- Drives the input gear of a reducer that rolls a robot's forearm.
- A 31-tooth spur pinion, module 2, pressure angle 20°, drives it at 88 mm centre distance. The wheel should have 57 teeth.
- Motor peak: 23.3 N m at the pinion. The wheel turns at up to 2,200 rpm, both ways, in grease.
- Its seat is a 45 mm stub, 17 mm long, with an 8 mm key standing 1.9 mm proud. Datum: the stub's inner end. The key covers 1 to 16 mm from there, the pinion's teeth 3 to 17 mm.
- Another wheel turns 19 mm from the datum.
- Six screws with 18 mm heads must pass beside it lengthwise, centred 68.2 mm from its axis.
- No access to the stub's end for a nut or screw.
- 1,000 a year.

At the motor's peak the teeth carry 23.3 N m / 31 mm = 750 N. On 14 mm of face width that bends them with only about 64 MPa. Wear on the flanks matters more at 2,200 rpm, so the wheel is 16MnCr5, turned, hobbed, case hardened and then ground.

Module 2 and 57 teeth make it 118 mm across. The screw heads leave 59.2 mm of radius, so they pass with 0.2 mm to spare, and there is no room for a larger tip circle.

The wheel is a plain disc, 14 mm thick, the same as the pinion's teeth. It ends flush with the stub, 2 mm from its neighbour.

With no room for a nut, the bore is 0.03 mm under the stub's 45 mm and is pressed on. That holds it lengthwise. A broached keyway takes the torque of 43 N m, at about 77 MPa on the key's side.

The model, in CadQuery:

```python
"""Roll wheel. Its inner face is z = 0, 3 mm from the stub's inner end, and z points to the stub's free end."""

import math
import cadquery as cq

KEY = (8, 3.1, 2.2)  # width, depth in shaft, in hub; at 45 mm the key is narrower than DIN 6885 gives
LEAD_IN = 0.5
PRESS = 0.03
BACKLASH = 0.15

module, teeth = 2, 57
outside, shaft, length = 118, 45, 14
bore = shaft - PRESS


def polar(radius, angle):
    return radius * math.cos(math.radians(angle)), radius * math.sin(math.radians(angle))


def tooth_angle(module, teeth, radius):
    """Half the angle that an involute tooth of 20 degrees spans at a radius."""
    pitch, pressure = module * teeth / 2, math.radians(20)
    local = math.acos(pitch * math.cos(pressure) / radius)
    return math.degrees((math.pi * module - BACKLASH) / (4 * pitch) + math.tan(pressure) - pressure - math.tan(local) + local)


def gear_section(module, teeth, addendum=1):
    """The section of a spur gear, with a tooth on +x."""
    pitch = module * teeth / 2
    root, tip = pitch - 1.25 * module, pitch + addendum * module
    middle = (root + tip) / 2

    def at(radius, side, tooth):
        return polar(radius, tooth * 360 / teeth + side * tooth_angle(module, teeth, radius))

    section = cq.Workplane("XY").moveTo(*at(root, -1, 0))
    for k in range(teeth):
        if k > 0:
            section = section.lineTo(*at(root, -1, k))
        section = (
            section.threePointArc(at(middle, -1, k), at(tip, -1, k))
            .lineTo(*at(tip, 1, k))
            .threePointArc(at(middle, 1, k), at(root, 1, k))
        )
    return section.close()


blank = (
    cq.Workplane("XY")
    .circle(outside / 2)
    .circle(bore / 2)
    .extrude(length)
    .edges("%CIRCLE")
    .chamfer(LEAD_IN)
)

# The room of the key in the hub, on +x
width, sunk, proud = KEY
keyway = (
    cq.Workplane("XY")
    .box(sunk + proud, width, length, centered=(False, True, False))
    .translate((shaft / 2 - sunk, 0, 0))
)

result = blank.intersect(gear_section(module, teeth, 1.1).extrude(length)).cut(keyway)
```
